We need the outer axles of a pipe crawler, four to a vehicle and 240 a year. Each carries a gear inside the sealed hull and a wheel outside. All positions are from the inner end of the hull bearing.

- Hull bearing, bore 12: 0 to 8.
- Gear, bore 12, with a 4 x 4 x 10 key: 8 to 18.5.
- Outer bearing, bore 17: 21 to 28. It is fitted from the wheel end.
- Lip seal for a 16 mm shaft: 30.5 to 37.5.
- Wheel hub with a 10 mm hexagon socket: 39 to 53. An M6 screw, 11 mm long under its head, pulls it inward.

The worst torque is 11 N m from gear to wheel. The tyre adds about 200 N across the axle at 37. Gritty sewage reaches the seal.

Grit at the seal lip and torque through a small hexagon both call for a hard, rust-resistant shaft. I turn it from 420 stainless, mill the hexagon and key seat, harden it, and grind the seal track and both bearing seats.

The diameters fall toward the wheel: a 20 mm collar, then 17, 16 and 15. The outer bearing can therefore pass over the seal track without marking it. The collar, from 18.5 to 21, stops the gear on one side and the bearing on the other.

The wheel is clamped against the 15 mm shoulder at 39. The hexagon is 9.9 mm across and ends 0.5 mm inside the hub, so the screw always grips the wheel and not the axle. Taken as a 9.9 mm round with a 6 mm bore, it sees 11 N m / 165 mm³ = 67 MPa.

On the shaft side, the key's 6 mm straight part bears with 1,830 N / (2.5 × 6) = 122 MPa.

The model, in CadQuery:

```python
"""Axle, along Z toward the wheel. z counts from the hull's middle: the inner end of the hull bearing, the brief's zero, is at z = 54."""

import math

import cadquery as cq

PITCH = {2: 0.4, 2.5: 0.45, 3: 0.5, 4: 0.7, 5: 0.8, 6: 1.0, 8: 1.25, 10: 1.0, 12: 1.5, 16: 1.5, 20: 1.5, 35: 1.5}
BEARINGS = {6001: (12, 28, 8, 17.1, 22.9), 6800: (10, 19, 5, 12.9, 16.1), 6802: (15, 24, 5, 17.9, 21.1), 6805: (25, 37, 7, 28.8, 33.2), 6902: (15, 28, 7, 19.2, 23.8),
            6903: (17, 30, 7, 21.2, 25.8)}  # bore, outside, width, the rings' lands
KEYS = {8: (2, 16, 1.2, 1), 12: (4, 10, 2.5, 1.8), 18: (6, 20, 3.5, 2.8)}  # DIN 6885 A, by shaft: width, length, depth in the shaft and in the hub
TYRE_Y = 84
HUB_BACK = 9
HUB_FACE = 23
HEXAGON = 10
PLATE_Y = 75
TRAIN_Y = 64.5
TRAIN_WIDTH = 8
INNER_BEARING_Y = 54
AXLE_COLLAR_D, AXLE_SEAL, AXLE_SHOULDER_D = 20, (16, 26, 7), 15  # the seal's track is smaller than the bearing that passes over it
AXLE_KEY_Y = 67.2


def turned(profile):
    """Revolves corners (diameter, z) about Z."""
    return cq.Workplane("XZ").polyline([(d / 2, z) for d, z in profile]).close().revolve(360, (0, 0, 0), (0, 1, 0))


def tap(body, d, depth):
    """A blind thread; its drill goes three pitches deeper."""
    body = body.faces(">Z").workplane(origin=(0, 0, 0)).hole(d, depth)
    return body.faces(">Z").workplane(origin=(0, 0, 0)).hole(d - PITCH[d], depth + 3 * PITCH[d])


def key_seat(z, d):
    """A key's seat on the +X side of a shaft along Z."""
    width, length, depth, _ = KEYS[d]
    return cq.Workplane("YZ").workplane(offset=d / 2 - depth).center(0, z).slot2D(length, width, 90).extrude(depth)


AXLE_SHOULDER, AXLE_END = TYRE_Y + HUB_BACK, TYRE_Y + HUB_FACE - 0.5
AXLE_THREAD = 12
HEXAGON_BLANK = 11.4
AXLE_TRACK = (PLATE_Y + BEARINGS[6903][2] + 1, AXLE_SHOULDER - 1.4)  # hardened and ground for the seal, behind a lead-in of 20 degrees


def axle_profile(start):
    collar, journal = TRAIN_Y + TRAIN_WIDTH, BEARINGS[6903][0]
    return [(0, start), (11, start), (12, start + 0.5), (12, collar), (AXLE_COLLAR_D, collar), (AXLE_COLLAR_D, PLATE_Y), (journal, PLATE_Y), (journal, AXLE_TRACK[0] - 1),
            *[(AXLE_SEAL[0], z) for z in AXLE_TRACK], (AXLE_SHOULDER_D, AXLE_SHOULDER),
            (HEXAGON_BLANK, AXLE_SHOULDER), (HEXAGON_BLANK, AXLE_END - 0.8), (HEXAGON_BLANK - 1.6, AXLE_END), (0, AXLE_END)]


def axle(start, keys):
    around_hexagon = (
        cq.Workplane("XY")
        .workplane(offset=AXLE_SHOULDER)
        .circle(8)
        .polygon(6, (HEXAGON - 0.1) / math.cos(math.pi / 6))
        .extrude(AXLE_END - AXLE_SHOULDER)
    )
    part = turned(axle_profile(start)).cut(around_hexagon)
    part = tap(part, 6, AXLE_THREAD)
    for z in keys:
        part = part.cut(key_seat(z, 12))
    return part


result = axle(INNER_BEARING_Y, [AXLE_KEY_Y])
```
